This is the centre leg of a three-limb transformer core. It stands between two yokes and carries the flux of the middle phase.

- Datum: the point where the limb's axis crosses the lower yoke's centre line; x along the yokes, y through the stack, z up.
- The upper yoke's centre line is at z = 1095 mm.
- Each yoke has a 90° notch that reaches its centre line. Book by book from the middle plane outward, both notches shift together by 0, +5 and −5 mm in z.
- Yoke sheets, width × stack over all: 180 × 128, 170 × 160, 160 × 180, 140 × 210, 120 × 230, 100 × 244, 70 × 260. Books are 8 mm thick in the widest step; each further step is one book a side.
- The coil round the limb has a bore 206 wide, with a half-round front of radius 103 about y = −45 and a rear flat at y = 147.
- 13.6 V a turn at 50 Hz, with low idle loss.
- Quantity: 300 a year.

Flux runs straight up this limb, so it is stacked from 0.3 mm grain-oriented sheets with the grain along z. They are cut to length with straight cuts and have no holes.

Both ends are 90° points that fill the yokes' notches, so the flux turns into the yokes across 45° joints. The two notches shift the same way, so every sheet is 1095 mm long from point to point and is simply laid 5 mm higher or lower. Seven sheet sizes make the whole limb.

The steps match the yokes and also fit the round bore. A plain 180 × 260 block would have its front corners 124 mm from the bore's centre, outside the 103 radius. The stepped corners all lie about 92 mm out, which leaves 11 mm.

The section is 408 cm². With a stacking factor of 0.96, that gives 13.6 / (4.44 × 50 × 0.0408 × 0.96) = 1.56 T.

The model, in CadQuery:

```python
"""Middle limb."""

from itertools import cycle
import cadquery as cq

CORE_STEPS = ((180, 128), (170, 160), (160, 180), (140, 210), (120, 230), (100, 244), (70, 260))
CORE_W = CORE_STEPS[0][0]
BOOK_T, STEP_LAP = 8, (0, 5, -5)
WINDOW_H = 915
LIMB_L = WINDOW_H + CORE_W  # between the yokes' centre lines
BOOKS = [*[(CORE_W / 2, y, BOOK_T) for y in range(0, CORE_STEPS[0][1] // 2, BOOK_T)],
         *[(width / 2, inner / 2, (outer - inner) / 2) for (_, inner), (width, outer) in zip(CORE_STEPS, CORE_STEPS[1:])]]
sheet = lambda h, lap: [(x, z + lap) for x, z in ((0, 0), (h, h), (h, LIMB_L - h), (0, LIMB_L), (-h, LIMB_L - h), (-h, h))]

core = cq.Workplane("XZ")
for (half, face, thick), lap in zip(BOOKS, cycle(STEP_LAP)):
    book = cq.Workplane("XZ").workplane(offset=face).polyline(sheet(half, lap)).close().extrude(thick)
    core = core.union(book)

result = core.mirror("XZ", union=True)
```
